To bring the next sample into the beam, the operator of a spectrophotometer pulls or pushes a rod by this knob, with up to 10 N and often in wet gloves. The rod is 6 mm across and ends in an M4 thread 10 mm long; with its shoulder as datum, the instrument's front plate stays at least 7.9 mm behind when the rod is fully in. From 3.5 mm below the rod's axis upward, the instrument's cover stands in front of that plate, at least 2.9 mm behind the shoulder, with a slot 12 mm wide for the rod. It is wiped with 70% ethanol and must not work loose in use. One goes on each of 2,000 instruments a year.

Pulling needs an edge for the fingers to hook behind, and pushing needs a smooth end. The knob therefore starts as an 11 mm neck and swells to 17 mm, which gives a 3 mm step all round. Blends of 8 mm radius keep that step comfortable and easy to wipe, and the front edge is rounded to 3 mm.

It is 20 mm long. Fingertips fit behind the head because the neck adds to the gap in front of the cover and the plate. The head reaches its full width about 12 mm from the shoulder, which leaves 14.9 mm to the cover and, below it, 19.9 mm to the plate.

The M4 hole is 13 mm deep, so the 10 mm thread never bottoms. The neck's flat face tightens against the rod's shoulder instead. That alone won't keep the knob from working loose, because acetal creeps and the clamping force fades. The hole is therefore tapped only 7 mm deep, the tap's lead included, and left at the 3.3 mm tapping size beyond, so that the last 3 mm of the rod's thread forms its own way and grips like the nylon ring of a locknut.

Acetal bar turns cleanly and withstands ethanol. With a simple round shape, 2,000 a year don't need a mould.

CAD program (OpenSCAD, mm):

```openscad
// Rod knob.

$fn = 96;
eps = 0.01;

ROD_THREAD = 10;
ROD_KNOB_D = 17;
ROD_KNOB_L = 20;
ROD_KNOB = [[5.5, 0], [5.5, 4], [ROD_KNOB_D / 2, 12], [ROD_KNOB_D / 2, ROD_KNOB_L]];

function unit(v) = v / norm(v);

// The arc that rounds a corner, on the way from one point to the next.
function fillet(from, corner, to, radius, steps = 24) =
    let (
        u = unit(from - corner),
        v = unit(to - corner),
        half = acos(u * v) / 2,
        centre = corner + unit(u + v) * radius / sin(half),
        first = corner + u * radius / tan(half) - centre,
        start = atan2(first[1], first[0]),
        sweep = -sign(cross(u, v)) * (180 - 2 * half)
    )
    [for (i = [0 : steps])
        let (a = start + sweep * i / steps)
        centre + radius * [cos(a), sin(a)]];

// A hole up from z = 0, with its drill's point.
module bore(d, depth) {
    rotate_extrude()
        polygon([[0, -eps], [d / 2, -eps], [d / 2, depth], [0, depth + 0.3 * d]]);
}

module rod_knob_section() {
    top = [0, ROD_KNOB_L];
    polygon(concat(
        [[0, 0], ROD_KNOB[0]],
        fillet(ROD_KNOB[0], ROD_KNOB[1], ROD_KNOB[2], 8),
        fillet(ROD_KNOB[1], ROD_KNOB[2], ROD_KNOB[3], 8),
        fillet(ROD_KNOB[2], ROD_KNOB[3], top, 3),
        [top]
    ));
}

difference() {
    rotate_extrude() rod_knob_section();
    // Tapped M4, the tap's lead included; beyond, the rod's last 3 mm of thread forms its own way and grips.
    bore(4, ROD_THREAD - 3);
    bore(3.3, ROD_THREAD + 3);
}
```
